Four of these brackets carry two suction bars under a gripper's beams. Each bar must be set level with the other after assembly, so height has to be adjustable by about 20 mm either way.

- Datum: the centre of an upright threaded pad, with the bar outward from it and below.
- Pad: 164 mm wide, 130 mm high, four M8 threads at ±55 mm across and ±35 mm in height.
- Bar: level top face 120 mm below the datum, two M8 threads at ±55 mm across, 36 mm out from the pad.
- Load: a quarter of 180 kg, 441 N, with shocks to three times that.
- Environment: indoor, wood dust.
- Quantity: 160 a year.

An upright face and a level one make an angle bracket: one blank, one bend. Laser cutting brings in the slots at no extra set-up. S235 bends easily and holds the load.

The upright leg is 218 mm high, the foot 56 mm long, and the bracket 170 mm wide, a little wider than the pad. Two upright slots, 9 mm wide with end centres 120 mm apart, each take two screws 70 mm apart. That leaves 25 mm of adjustment either way. The foot has 10 mm holes for M8, so the bar can also shift a little sideways.

The weakest place is the upright leg across its slots. There 441 N x 33.5 mm = 14.8 N m acts on 152 x 5 mm, which gives 23 MPa, or 70 MPa under a triple shock. The inside bend radius is 8 mm.

CAD program (CadQuery, mm):

```python
"""Hanger. Origin: mid-width, where the pad's face and the bar's top face would meet; x points outward, y up. The brief's datum is at (0, 120, 0)."""

import cadquery as cq

CLEAR = {3: 3.4, 4: 4.5, 5: 5.5, 6: 6.6, 8: 9, 10: 11, 12: 13.5, 14: 15.5, 16: 17.5, 24: 26}  # ISO 273
BEAM_Z = -76
BAR_TOP = -196
PAD_BOLTS = [(-55, 0), (55, 0)]
HANGER = dict(corners=[(0, 218), (0, 0), (56, 0)], t=5, r=8, length=170)
HANGER_BOLT = 36


def folded(corners, t, r, length):
    """Sheet metal angle along z: its outer faces follow the corners."""
    top, bend, end = corners
    inner = [(end[0], t), (t, t), (t, top[1])]
    return (
        cq.Workplane("XY")
        .workplane(offset=-length / 2)
        .polyline([top, bend, end] + inner)
        .close()
        .extrude(length)
        .edges(cq.selectors.NearestToPointSelector((0, 0, 0)))
        .fillet(r + t)
        .edges(cq.selectors.NearestToPointSelector((t, t, 0)))
        .fillet(r)
    )


bolts = [(0, z) for z, _ in PAD_BOLTS]

slots = (
    cq.Workplane("YZ", origin=(0, BEAM_Z - BAR_TOP, 0))
    .pushPoints(bolts)
    .slot2D(120 + CLEAR[8], CLEAR[8])
    .extrude(HANGER["t"])
)

holes = (
    cq.Workplane("XZ", origin=(HANGER_BOLT, 0, 0))
    .pushPoints(bolts)
    .circle((CLEAR[8] + 1) / 2)
    .extrude(-HANGER["t"])
)

result = folded(**HANGER).cut(slots).cut(holes)
```
